Near each rear leg of a field robot, a short beam bridges the 642.5 mm between two parallel rails of the roof frame, which are 45 mm high. Measured from the inboard rail's face, a leg bracket hangs from its underside at 73.5 mm by an M8 slot nut for a 10 mm slot, and pulls down with up to 830 N when a caster hits a clod; at 177.5 mm a third rail butts on its front face and brings up to 60 N of an arm's weight. Both end rails offer an M8 screw on the centre line and a 6 mm dowel hole 17.5 mm behind it, while the third rail has an M8 thread and a 6 mm dowel 17.5 mm inboard of it, and is drawn up from behind by a screw on a 16 x 27 mm sleeve, against an inner block pinned 30 mm either side. We need 24 a year, for outdoor use.

The pull acts close to one end, so the bending is modest: 830 N x 73.5 x 569 / 642.5 makes 54 Nm. A 45 x 45 slotted aluminium profile is level with the rails and has the slot for the bracket, so I saw it to 642.5 mm and add only holes.

Each end gets an M8 thread 22 mm deep in the core and a reamed dowel seat 10 mm deep, 17.5 mm toward the rear. The dowel locates the end and can carry the shear, but it stands 17.5 mm behind the load's line, so the screw must also keep the beam from turning about it. The inboard end takes 735 N of the pull and 43 N of the arm's weight, together 780 N, which makes 14 Nm about the dowel. Tightened to 16 Nm, the screw presses with about 10 kN, and at a friction of 0.15 it holds 1.5 kN on the same line, or 26 Nm.

For the third rail, the front wall has a 9 mm screw hole and three 6 mm holes, for the dowel and the block's two pins. That wall is only 1.6 mm thick, and the block behind it takes the screw's pressure. The sleeve goes in through a 16.2 mm hole from the rear, with a countersunk mouth. Powder coat protects the outside.

The model, in FreeCAD:

```python
"""Inner beam.

Its origin is the middle of its length. x runs toward the inboard rail, whose face is at x = 321.25, and y to the robot's front, so REARWARD points to the front here.
On the robot's left the beam lies upside down.
"""

import FreeCAD as App
import Part
from FreeCAD import Vector

PIN_FIT = 0.02
CLEAR = {3: 3.4, 4: 4.5, 5: 5.5, 6: 6.6, 8: 9, 10: 11}
ROOF_WIDTH = 2200
BEAM, BEAM_WALL, BEAM_CORNER, BEAM_FILLET = 45, 1.6, 3, 0.8
SLOT, SLOT_LIP, SLOT_ROOM, SLOT_DEPTH, CORE_HOLE, CORE_BOSS = 10, 3.5, 20, 11.5, 6.8, 13
CORE_THREAD = 22
KEY_HOLE = 16.2
KEY_MOUTH = 17
LEG_BEAM = 90  # the wide profile that ties the front legs together
DOWEL, DOWEL_SEAT, DOWEL_PORT, DOWEL_BOSS = (6, 20), 10, 5.8, 9  # dowels locate each joint and can carry its shear; where there is only one, the screw's friction stops the turn about it
DOWEL_PORTS = {BEAM: (-17.5,), LEG_BEAM: (-30, 30)}  # across each profile
BLOCK_HOLES = (-DOWEL_PORTS[BEAM][0], *DOWEL_PORTS[LEG_BEAM])
SIDE_X = (ROOF_WIDTH - BEAM) / 2
PODS = {"right": (490, -70, 330), "left": (-490, 195, 150)}  # x, y, heading of the first arm
BASE_BOLTS = (100, 170)
RAIL_XS = sorted([0, *(x + side * BASE_BOLTS[0] for x, _, _ in PODS.values() for side in (-1, 1))])
LONG_RAIL_X, INNER_RAIL_X = RAIL_XS[-2:]
INNER_BEAM_LENGTH, INNER_BEAM_X = SIDE_X - LONG_RAIL_X - BEAM, (SIDE_X + LONG_RAIL_X) / 2
ALONG = Vector(1, 0, 0)
FORWARD = Vector(0, -1, 0)
REARWARD = Vector(0, 1, 0)


def both_sides(half):
    """A list of (y, z) on the right, followed by its mirror image on the way back."""
    return [*half, *((-y, z) for y, z in reversed(half))]


def prism(points, length):
    """A solid along the whole beam, through (y, z) corners."""
    corners = [Vector(-length / 2, y, z) for y, z in points]
    return Part.Face(Part.makePolygon([*corners, corners[0]])).extrude(ALONG * length)


def bore(seats, d, depth):
    """Cylinders into the work from each seat, a point on a face and the way out of it."""
    return [Part.makeCylinder(d / 2, depth, point, way * -1) for point, way in seats]


def beam_profile(length):
    half, side = BEAM / 2, BEAM / 2 - BEAM_WALL
    lip, floor, room = half - SLOT_LIP, half - SLOT_DEPTH, SLOT_ROOM / 2
    start = Vector(-length / 2, 0, 0)

    body = Part.makeBox(length, BEAM, BEAM, Vector(-length / 2, -half, -half))
    body = body.makeFillet(BEAM_CORNER, [e for e in body.Edges if e.Length > BEAM + 1])

    groove = prism(both_sides([(SLOT / 2, half + 1), (SLOT / 2, lip), (room, lip), (room, lip - 3), (SLOT / 2, floor)]), length)
    cell = [(side, side), (room + BEAM_WALL, side), (room + BEAM_WALL, lip - 3.7), (SLOT / 2 + 0.7, floor - BEAM_WALL), (1.2, floor - BEAM_WALL)]
    cell = prism([*cell, *((y, -z) for y, z in reversed(cell))], length)
    cell = cell.makeFillet(BEAM_FILLET, [e for e in cell.Edges if e.Length > BEAM + 1 and e.CenterOfMass.y > side - 0.01])
    body = body.cut([s.rotated(Vector(), ALONG, turn) for s in (groove, cell) for turn in (0, 180)])

    bosses = [Part.makeCylinder(CORE_BOSS / 2, length, start, ALONG)]
    ports = [Part.makeCylinder(CORE_HOLE / 2, length, start, ALONG)]
    r = DOWEL_BOSS / 2
    for y in DOWEL_PORTS[BEAM]:
        middle = start + Vector(0, y, 0)
        top, bottom = middle + Vector(0, 0, r), middle - Vector(0, 0, r)
        sides = Part.makePolygon([top, top - Vector(0, r, 0), bottom - Vector(0, r, 0), bottom])
        nose = Part.Arc(bottom, middle + Vector(0, r, 0), top).toShape()
        bosses.append(Part.Face(Part.Wire([*sides.Edges, nose])).extrude(ALONG * length))
        ports.append(Part.makeCylinder(DOWEL_PORT / 2, length, middle, ALONG))
    return body.fuse(bosses).removeSplitter().cut(ports)


def end_seats(length, across):
    return [(Vector(end * length / 2, y, 0), Vector(end, 0, 0)) for end in (-1, 1) for y in across]


length = INNER_BEAM_LENGTH
width = BEAM
joint_x = INNER_BEAM_X - INNER_RAIL_X

beam = beam_profile(length)

# tapped ends
beam = beam.cut(bore(end_seats(length, [0]), 8, CORE_THREAD))
beam = beam.cut(bore(end_seats(length, DOWEL_PORTS[width]), DOWEL[0] - PIN_FIT, DOWEL_SEAT))

# on the +y side, where another profile butts on it
key = Vector(joint_x, -width / 2, 0)
beam = beam.cut(bore([(key, FORWARD)], KEY_HOLE, width - 2 * BEAM_WALL))
beam = beam.cut(Part.makeCone(KEY_MOUTH / 2, KEY_HOLE / 2, (KEY_MOUTH - KEY_HOLE) / 2, key, REARWARD))
beam = beam.cut(bore([(Vector(joint_x, width / 2, 0), REARWARD)], CLEAR[8], BEAM_WALL))
block_seats = [(Vector(joint_x + x, width / 2, 0), REARWARD) for x in BLOCK_HOLES]
beam = beam.cut(bore(block_seats, DOWEL[0], 2 * BEAM_WALL))

result = beam.removeSplitter()
Part.show(result)
```
